Carry a robot's electronics (about 1 kg) and screen them from the tank behind. Datum: axle x 0, centreline y 0, seat z 0.

- Seats: M5 nuts at x 194, y ±76, in a sheet that ends at x 204 and turns up at y ±151, with a 4 mm radius inside the bend; M5 posts at x 426, y ±64, which scatter a little.
- Tank front: x 178, with an upright groove at y 0, 7 deep and 28 wide at its bottom, for the sensors' noses and rear nuts. Deck: z 106. Two M12 sensors face the tank at y 0, z 22 and 88.
- It is lowered through a frame of half-width 166 at x 185, 136 at x 448. In front, a rib stands across the robot at x 452, up to z 32.
- Modules, M4 screws 6 beyond each end: two 88 x 64; 64 x 46; 64 x 30; 60 x 44; 56 x 26; 56 x 16; 44 x 42; 34 x 24; 30 x 30.
- Board 120 x 90: M3 at (±55, ±40), (6, ±25) from its centre.
- Screws are reached through a hatch, x 186 to 436, y ±101, less a tongue, y ±23, back of x 307.
- Motor and battery cables rise from below.

One bent sheet does both jobs. I cut it from 3 mm 5052 aluminium and turn its rear edge up 100 mm as a bulkhead at x 178, against the tank. Two 12.3 mm holes in the bulkhead hold the level sensors.

The outline is 292 wide as far as x 334 and then tapers to 266 at x 448, about 3 mm a side inside the frame. The two motor drivers lie along the sides at y ±98. The board sits in the middle toward the front, with the smaller modules round it, so that every screw's axis falls inside the hatch opening. Twenty clinch nuts take the modules and six pressed standoffs the board, so a module is changed from above with one key. The front holes are 6.6 for M5 screws, to accept the scatter of the posts. Three 30 mm holes with room for grommets bring up the cables: one at each side for the motors, one in the middle for the battery.

The model, in build123d:

```python
"""Electronics plate."""

import math
from build123d import *

SHEET, BEND_R = 2, 2
PLATE, PLATE_R = 3, 4
CLEAR = {3: 3.4, 4: 4.5, 5: 5.5, 6: 6.6, 8: 9}
CLINCH_HOLE = {4: 5.4, 5: 6.4}
STANDOFF_D = {3: 4.2, 4: 7.1, 5: 7.1}
PAD_GAP = 4
PANEL_PLAY = 0.3
TYRE_D = 330
AXLE_Z = TYRE_D / 2
HULL_Y, KINK_X, TAPER = 182, 185, 6.5
INNER_Y = HULL_Y - SHEET
REAR_X = -48
FRAME_W = 14
GEARBOX = 80
SHELF_Z = AXLE_Z + GEARBOX / 2
SHELF_TOP = SHELF_Z + PLATE
TANK_X = (REAR_X + SHEET + PAD_GAP, 178)
LEVEL_Z = (230, 296)
LEVEL_D = 12
BULKHEAD_X, BULKHEAD_TOP, BAY_FRONT, BAY_Y, BAY_GAP = TANK_X[1], 308, 448, 146, FRAME_W + 3
BAY_SCREWS = [(194, 76), (194, -76)]
BAY_POSTS = [(426, 64), (426, -64)]
BAY_WAYS, BAY_WAY_D = [(333, 120), (333, -120), (303, 0)], 30
MODULES = {"left driver": (259, 98, 88, 64, 32), "right driver": (259, -98, 88, 64, 32), "contactor": (243, -43, 44, 42, 44),
           "fuse holder": (247, 50, 64, 30, 24), "busbar": (243, 26, 56, 16, 14), "receiver": (393, 98, 60, 44, 22),
           "modem": (392, -98, 64, 46, 22), "radio": (390, 61, 34, 24, 12), "inertial unit": (332, 63, 30, 30, 20), "chopper": (372, -61, 56, 26, 26)}
EAR = 6
BOARD_AT = (376, 0)
BOARD_HOLES = [(x, s * y) for x, y in ((-55, 40), (6, 25), (55, 40)) for s in (1, -1)]
CUT = Mode.SUBTRACT


def tan(angle):
    return math.tan(math.radians(angle))


def hull_y(x):
    """Half the hull's outside width."""
    return HULL_Y - max(x - KINK_X, 0) * tan(TAPER)


def across(x):
    """The plane at x, with y and z as its axes."""
    return Plane.YZ.offset(x)


def rect(u0, u1, v0, v1, r=0):
    return [(u0, v0, r), (u1, v0, r), (u1, v1, r), (u0, v1, r)]


def both_sides(half):
    """An outline from its half on the +v side."""
    return [*half, *[(p[0], -p[1], *p[2:]) for p in reversed(half)]]


def outline(plane, corners, grow=0):
    """A sketch through corners (u, v) or (u, v, radius)."""
    with BuildSketch(plane) as sketch:
        Polygon(*[p[:2] for p in corners], align=None)
        for u, v, r in [p for p in corners if len(p) > 2 and p[2]]:
            fillet(sketch.vertices().sort_by_distance((u, v, 0))[0], r)
        if grow:
            offset(amount=grow)
    return sketch.sketch


def pad(plane, corners, thick=SHEET, mode=Mode.ADD, grow=0):
    extrude(outline(plane, corners, grow), amount=thick, dir=plane.z_dir, mode=mode)


def discs(plane, d, spots, thick=SHEET, mode=Mode.ADD):
    with BuildSketch(plane) as sketch:
        with Locations(*spots):
            Circle(d / 2)
    extrude(sketch.sketch, amount=thick, dir=plane.z_dir, mode=mode)


def holes(plane, d, spots, depth=SHEET):
    discs(plane, d, spots, depth, CUT)


def fold(plane, a, b, angle, t=SHEET, r=BEND_R):
    """Adds a bend to the left of the edge a-b of a sheet on plane, and gives the plane of the flange beyond it."""
    start, end = plane.from_local_coords(a), plane.from_local_coords(b)
    edge = Plane(start, x_dir=end - start, z_dir=plane.z_dir)
    axis = Axis(start + plane.z_dir * (t + r if angle > 0 else -r), edge.x_dir * math.copysign(1, angle))
    section = outline(Plane(start, x_dir=edge.x_dir, z_dir=-edge.y_dir), rect(0, (end - start).length, 0, t))
    revolve(section, axis, abs(angle))
    swing = Axis((0, 0, 0), axis.direction)
    return Plane(axis.position + (start - axis.position).rotate(swing, abs(angle)), x_dir=edge.x_dir, z_dir=plane.z_dir.rotate(swing, abs(angle)))


def ears(name):
    x, y, long = MODULES[name][:3]
    return [(x + s * (long / 2 + EAR), y) for s in (1, -1)]


MODULE_SCREWS = [spot for name in MODULES for spot in ears(name)]
BOARD_POSTS = [(BOARD_AT[0] + x, BOARD_AT[1] + y) for x, y in BOARD_HOLES]

fold_t = PLATE + PLATE_R
x0, rise = BULKHEAD_X + fold_t, BULKHEAD_TOP - SHELF_TOP - fold_t
waist = KINK_X + (INNER_Y - BAY_GAP - BAY_Y) / tan(TAPER)
with BuildPart() as plate:
    pad(Plane.XY, both_sides([(x0, BAY_Y), (waist, BAY_Y), (BAY_FRONT, hull_y(BAY_FRONT) - SHEET - BAY_GAP, 8)]), PLATE)
    pad(fold(Plane.XY, (x0, -BAY_Y), (x0, BAY_Y), 90, PLATE, PLATE_R), [(0, 0), (2 * BAY_Y, 0), (2 * BAY_Y, rise, 8), (0, rise, 8)], PLATE)
    holes(across(BULKHEAD_X), LEVEL_D + PANEL_PLAY, [(0, z - SHELF_TOP) for z in LEVEL_Z], PLATE)
    holes(Plane.XY, CLEAR[5], BAY_SCREWS, PLATE)
    holes(Plane.XY, CLEAR[6], BAY_POSTS, PLATE)  # wide, for the scatter of the welded hull
    holes(Plane.XY, BAY_WAY_D, BAY_WAYS, PLATE)
    holes(Plane.XY, STANDOFF_D[3], BOARD_POSTS, PLATE)
    holes(Plane.XY, CLINCH_HOLE[4], MODULE_SCREWS, PLATE)

result = plate.part
```
